This part closes the front end of a small electric slide table's body against dust. Positions are (y, z) from the table's centre line and the mounting face, in mm.

- Body end: y −20 to 38.5, at full width from z 3.5 to 21.5. Beyond that the corners step in by 3, then slope in one in two, up to z 25.5 and down to the floor.
- The body has M2 threads at (−16.7, 6.7), (35, 18.3), (32, 3.2) and (0, 20.5). Screw heads are 3.5 across and 1.3 high.
- An 8 mm rod slides through at (−10, 16). Its rubber scraper is 9.4 across where it stands 1.2 out of the body.
- A soft sponge gasket, 1.5 thick, lies between body and cover and wants squeezing by about a third.
- A moving plate comes within 3.5 of the body's face.
- The cover must not touch the floor.
- 3,000 a year.

The moving plate leaves 3.5 mm, so the cover is 3 thick and its screw heads sink into counterbores 1.3 deep. It follows the body's stepped section but stops 0.3 above the floor. At 3,000 a year that outline suits injection moulding, in PC-ABS.

A recess 1 deep takes the 1.5 sponge and squeezes it by a third. Round it runs a 1 mm rim that meets the body. At each screw a land also reaches the body, so tightening clamps plastic on metal and leaves 1.7 under the head. Over the recess, a counterbore would leave only 0.7.

The land of the upper screw is a tongue from the rim, 5.6 wide against the counterbore's 4.2, with a 0.5 radius at its root. The rod's hole is 10.2, which clears the scraper by 0.4 all round. The front edge is rounded by 0.8.

The model, in CadQuery:

```python
"""Front cover."""

from math import hypot
import cadquery as cq

BODY_H = 25.5
NEAR, FAR = -20, 38.5  # the rod side and the motor side
LEDGE_LOW, LEDGE_HIGH, LEDGE_W, LEAN = 3.5, 21.5, 3, 0.5
LEDGE_R, ROOT_R, CROWN_R = 1, 0.5, 1.5
PAD_H = 0.3  # the body stands on three pads, and the covers clear the floor by as much
ROD_Y, ROD_Z = -10, 16
CORNER_SCREWS = [(-16.7, 6.7), (35, 18.3), (32, 3.2)]
TOP_SCREW = (0, 20.5)  # behind the moving plate; it holds the front cover's upper edge down on the gasket
FRONT_SCREWS = [*CORNER_SCREWS, TOP_SCREW]
ROD_HOLE_D = 10.2
FRONT_T, FRONT_EDGE_R = 3, 0.8
PAN_BORE_D, PAN_BORE_DEPTH, PAN_HOLE_D = 4.2, 1.3, 2.4  # JIS B 1111 M2
RIM_W = 1
END_RECESS = 1
SCREW_LAND_R = 2.1
TOP_LAND_R, TOP_LAND_ROOT_R = 2.8, 0.5  # a tongue from the rim, wider than the top screw's counterbore; the gasket passes under it


def rounded(corners):
    """A sketch through (u, v, radius) corners."""
    points = [c[:2] for c in corners]
    shape = cq.Sketch().polygon(points + points[:1])
    for u, v, r in corners:
        if r:
            shape = shape.vertices(cq.selectors.NearestToPointSelector((u, v, 0))).fillet(r).reset()
    return shape


def slope_in(rise, inset=0):
    """How far in from the side a stepped corner's slope lies, rise beyond the ledge."""
    return LEDGE_W + LEAN * rise + inset * hypot(1, LEAN)


def outline_corners(inset=0):
    """The section that body and covers share, (y, z, radius), from the motor side's foot round to the rod side's."""
    ledge_r, crown_r = max(LEDGE_R - inset, 0.4), max(CROWN_R - inset, 0.4)
    side = [
        (slope_in(LEDGE_LOW - PAD_H - inset, inset), PAD_H + inset, crown_r),
        (slope_in(-inset, inset), LEDGE_LOW + inset, ROOT_R + inset),
        (inset, LEDGE_LOW + inset, ledge_r),
        (inset, LEDGE_HIGH - inset, ledge_r),
        (slope_in(-inset, inset), LEDGE_HIGH - inset, ROOT_R + inset),
        (slope_in(BODY_H - LEDGE_HIGH - inset, inset), BODY_H - inset, crown_r),
    ]
    return [(FAR - w, z, r) for w, z, r in side] + [(NEAR + w, z, r) for w, z, r in reversed(side)]


def end_recess():
    """The front cover's recess, inside its rim and its four screw lands."""
    reach = 8
    land_centres = [
        (y + (reach if y > 0 else -reach), z + (reach if z > BODY_H / 2 else -reach)) for y, z in CORNER_SCREWS
    ]
    land_w = 2 * (reach + SCREW_LAND_R)
    corner_lands = (
        cq.Workplane("YZ")
        .pushPoints(land_centres)
        .rect(land_w, land_w)
        .extrude(-END_RECESS)
        .edges("|X")
        .fillet(SCREW_LAND_R)
    )
    top_land = (
        cq.Workplane("YZ")
        .center(TOP_SCREW[0], TOP_SCREW[1] + reach)
        .slot2D(2 * (reach + TOP_LAND_R), 2 * TOP_LAND_R, 90)
        .extrude(-END_RECESS)
    )
    return (
        cq.Workplane("YZ")
        .placeSketch(rounded(outline_corners(RIM_W)))
        .extrude(-END_RECESS)
        .cut(corner_lands)
        .cut(top_land)
    )


def front_cover_blank():
    bores = (
        cq.Workplane("YZ", origin=(-FRONT_T, 0, 0))
        .pushPoints(FRONT_SCREWS)
        .circle(PAN_BORE_D / 2)
        .extrude(PAN_BORE_DEPTH)
    )
    return (
        cq.Workplane("YZ")
        .placeSketch(rounded(outline_corners()))
        .extrude(-FRONT_T)
        .faces("<X")
        .edges()
        .fillet(FRONT_EDGE_R)
        .cut(bores)
    )


# the foot of the top screw's land, on the recess floor
top_land_root = cq.selectors.BoxSelector(
    (-END_RECESS - 0.1, TOP_SCREW[0] - TOP_LAND_R - 0.1, TOP_SCREW[1] - TOP_LAND_R - 0.1),
    (-END_RECESS + 0.1, TOP_SCREW[0] + TOP_LAND_R + 0.1, BODY_H),
    boundingbox=True,
)

result = (
    front_cover_blank()
    .cut(end_recess())
    .edges(top_land_root)
    .fillet(TOP_LAND_ROOT_R)
    .pushPoints(FRONT_SCREWS)
    .hole(PAN_HOLE_D, FRONT_T)
    .pushPoints([(ROD_Y, ROD_Z)])
    .hole(ROD_HOLE_D, FRONT_T)
)
```
